Wires pass through a robot's hollow roll drive, whose shaft spins at up to 4,700 rpm, and something must keep them off it. All distances run from the back face of the reducer's case. That face has a 36 mm pilot bore, 1.4 mm deep, and three M3 threads on a 52 mm circle. The spinning shaft and its pulley have a 19 mm bore and end 64.5 mm away; a fixed plate with a 24 mm hole stands at 67 to 70 mm. The wires twist by ±190° and need as much bore as possible. Quantity: 400 a year.

Every millimetre of wall costs the wires two in bore. The tube is 18 mm outside, which leaves 0.5 mm all round to the spinning shaft, and 16 mm inside. A 1 mm wall this long must be straight and run true, so tube and flange are turned in one piece from 6061 bar.

The flange is 60 mm across and 3 mm thick. Its short pilot of 35.97 mm centres the tube on the case itself, so the gap does not depend on the three screws. The tube is 71 mm long: it passes the pulley and ends just beyond the fixed plate, so no wire can reach a moving edge. Both mouths are flared, to 21 mm at the flange and 17 mm at the far end, and the piece is tumbled so that nothing cuts the insulation.

CAD program (build123d, mm):

```python
"""J4 cable guide."""

import math
from collections import namedtuple
from build123d import *

CENTRE = (0, 0)
FRONT = (1, 0, 0)
LEFT = (0, 1, 0)


def polar(centre, r, angle):
    return (centre[0] + r * math.cos(math.radians(angle)), centre[1] + r * math.sin(math.radians(angle)))


def ring(pcd, n, start=0, centre=CENTRE):
    return [polar(centre, pcd / 2, start + k * 360 / n) for k in range(n)]


LEAD_IN = 0.5
PITCH = {2: 0.4, 2.5: 0.45, 3: 0.5, 4: 0.7, 5: 0.8, 6: 1, 8: 1.25}
CLEAR = {2.5: 2.9, 3: 3.4, 4: 4.5, 5: 5.5, 6: 6.6, 8: 8.5}
Site = namedtuple("Site", "origin u v out")
Flat = namedtuple("Flat", "name site outline height")  # all that stands on the site within the outline is taken off
Bore = namedtuple("Bore", "name site spot d depth cored fit lead_in", defaults=(0, False, LEAD_IN))
Spigot = namedtuple("Spigot", "name site spot d outer_d height lead_in", defaults=(0,))
Groove = namedtuple("Groove", "name site spot d outer_d height")
Drill = namedtuple("Drill", "name site spots d depth blind", defaults=(False,))
Ream = namedtuple("Ream", "name site spots d depth")
Sink = namedtuple("Sink", "name site spots d height")  # counterbores and spot faces; the site is their floor
Cone90 = namedtuple("Cone90", "name site spots d")
Tap = namedtuple("Tap", "name site spots d depth through pitch", defaults=(False, None))


def at_z(z, way=1):
    return Site(Vector(0, 0, z), Vector(FRONT), Vector(LEFT), Vector(0, 0, way))


def point(site, spot, off=0):
    return site.origin + site.u * spot[0] + site.v * spot[1] + site.out * off


def plane(site, spot=CENTRE, off=0, angle=0):
    """The plane at a spot, with z out of the site and x at that angle on it."""
    u, v = polar(CENTRE, 1, angle)
    return Plane(point(site, spot, off), x_dir=site.u * u + site.v * v, z_dir=site.out)


def pitch_of(tap):
    return tap.pitch or PITCH[tap.d]


def core_of(tap):
    """Diameter and depth of a thread's drilled hole."""
    return round(tap.d - pitch_of(tap), 1), tap.depth + (0 if tap.through else 2 * pitch_of(tap))


def cutters(cut):
    """The solids that a machined feature takes away."""
    def rod(spot, d, low, high):
        return Solid.make_cylinder(d / 2, high - low, plane(cut.site, spot, low, 33))

    def lead_in(spot, d, size):
        return Solid.make_cone(d / 2 - 0.2, d / 2 + size, size + 0.2, plane(cut.site, spot, -size - 0.2, 33))

    match cut:
        case Flat():
            sheet = Plane(cut.site.origin, x_dir=cut.site.u, z_dir=cut.site.u.cross(cut.site.v))
            return [Solid.extrude(sheet * Face(hull(cut.outline)), cut.site.out * cut.height)]
        case Bore():
            return [rod(cut.spot, cut.d, -cut.depth, 0), *([lead_in(cut.spot, cut.d, cut.lead_in)] if cut.fit and cut.lead_in else [])]
        case Spigot() if cut.lead_in:
            return [plane(cut.site, cut.spot, angle=33) * turned((cut.d, 0), (cut.outer_d, 0), (cut.outer_d, cut.height), (cut.d - 2 * cut.lead_in, cut.height),
                                                                 (cut.d, cut.height - cut.lead_in))]
        case Spigot() | Groove():
            return [rod(cut.spot, cut.outer_d, 0, cut.height) - rod(cut.spot, cut.d, 0, cut.height)]
        case Drill() | Ream():
            return [rod(s, cut.d, -cut.depth, 0) for s in cut.spots]
        case Sink():
            return [rod(s, cut.d, 0, cut.height) for s in cut.spots]
        case Cone90():
            return [lead_in(s, 1, cut.d / 2 - 0.5) for s in cut.spots]
        case Tap():
            d, depth = core_of(cut)
            return [rod(s, cut.d, -cut.depth, 0) for s in cut.spots] + [rod(s, d, -depth, -cut.depth) for s in cut.spots if not cut.through]


def machine(cuts):
    """Takes the features off the part that is being built."""
    for cut in cuts:
        add(cutters(cut), mode=Mode.SUBTRACT, clean=False)


def tangents(circles):
    """For each circle of an outline (anticlockwise), the angles at which the outline meets and leaves it."""
    if len(circles) == 1:
        return [(0, 360)]
    leave = []
    for (u0, v0, r0), (u1, v1, r1) in zip(circles, circles[1:] + circles[:1]):
        leave.append(math.degrees(math.atan2(v1 - v0, u1 - u0) - math.acos((r0 - r1) / math.hypot(u1 - u0, v1 - v0))))
    return [(a, a + (b - a) % 360 - (360 if c[2] < 0 else 0)) for c, a, b in zip(circles, leave[-1:] + leave, leave)]


def hull(circles):
    """The outline of arcs and straight lines round circles (u, v, r); a negative radius is an inside corner."""
    if len(circles) == 1:
        return Wire.make_circle(circles[0][2], Plane(circles[0][:2]))
    arcs = [[polar(c, c[2], t) for t in (a, (a + b) / 2, b)] for c, (a, b) in zip(circles, tangents(circles))]
    return Wire([e for arc, after in zip(arcs, arcs[1:] + arcs[:1]) for e in (Edge.make_three_point_arc(*arc), Edge.make_line(arc[2], after[0]))])


def turned(*profile):
    """A body of revolution about z from (diameter, z) corners."""
    with BuildPart() as body:
        with BuildSketch(Plane.XZ):
            Polygon(*[(d / 2, z) for d, z in profile], align=None)
        revolve(axis=Axis.Z)
    return body.part


GUIDE_T, J4_GUIDE_L, J4_GUIDE_PILOT, J4_GUIDE_SCREWS = 3, 71, 36, ring(52, 3, 90)
J4_GUIDE = [(21, -GUIDE_T), (60, -GUIDE_T), (60, 0), (J4_GUIDE_PILOT - 0.03, 0), (J4_GUIDE_PILOT - 0.03, 1), (J4_GUIDE_PILOT - 0.6, 1.3), (18, 1.3), (18, J4_GUIDE_L),
            (17, J4_GUIDE_L), (16, J4_GUIDE_L - 2), (16, 1), (17, -1.5)]
J4_GUIDE_CUTS = [Drill("screw holes", at_z(-GUIDE_T, -1), J4_GUIDE_SCREWS, CLEAR[3], GUIDE_T)]
profile = J4_GUIDE
cuts = J4_GUIDE_CUTS

with BuildPart() as piece:
    add(turned(*profile))
    machine(cuts)

result = piece.part
```
